Each leg of a 100 g quadcopter ends in a hard plastic cup, and the cup needs something soft to land on. That is your part.

The cup's floor is 1.1 mm thick, with a round 2.4 mm hole. Its flat underside is about 7 mm wide and should stand 1.4 mm above the ground. Inside the cup, motor leads leave room over the hole that is 4 mm across at the floor and narrows to 2.4 mm across at 1.2 mm above it.

The craft lands on floors, gravel and grass, often sliding, and sometimes falls on one corner. The arm above gives way at about 14 N, so design for that. It has to go in by hand from below, without tools or glue, and stay in when it drags. Quantity: 400,000 a year.

A soft, grippy piece that holds itself in a plain hole suggests an elastomer with a barb. I injection mould it in TPE, which is soft enough for the barb to strip out of a simple mould and to squeeze through the hole.

The pad is a dome 6.6 mm across and 1.4 mm high, with a small flat at the bottom. The rounded edge slides over grit where a square one would catch and peel.

The stem is 2.4 mm thick and 1.1 mm long, the same as the hole and the floor, so the foot sits without play. Above it the barb is 3.2 mm wide, tapers to 1.8 mm for entry, and stays clear of the leads.

At 14 N the shoulder round the stem carries 14 / 29.7 mm² = 0.5 MPa, so the load goes into the cup's floor and not into the stem.

The model, in build123d:

```python
"""Foot."""

from build123d import *

LENS_WALL = 1.1
CUP = [(1.4, 99.8, 2.2, 101.8, 3.7), (3.2, 97.2, 2.8, 100.6, 4.9), (6.5, 96.0, 3.0, 100.8, 5.3), (9.0, 94.4, 3.1, 100.9, 5.35), (12.4, 88.4, 3.15, 101.0, 5.4)]
CUP_FLOOR = CUP[0][0] + LENS_WALL
FOOT_D = 6.6
FOOT_STEM_D = 2.4
FOOT_BARB_D = 3.2

top = CUP[0][0]
with BuildPart() as foot:
    with BuildSketch(Plane.XZ):
        with BuildLine():
            Line((0, 0), (1, 0))
            TangentArc((1, 0), (FOOT_D / 2, top - 0.4), tangent=(1, 0))
            Polyline((FOOT_D / 2, top - 0.4), (FOOT_D / 2, top), (FOOT_STEM_D / 2, top), (FOOT_STEM_D / 2, CUP_FLOOR), (FOOT_BARB_D / 2, CUP_FLOOR),
                     (FOOT_BARB_D / 2, CUP_FLOOR + 0.3), (0.9, CUP_FLOOR + 1.1), (0, CUP_FLOOR + 1.1), (0, 0))
        make_face()
    revolve(axis=Axis.Z)

result = foot.part
```
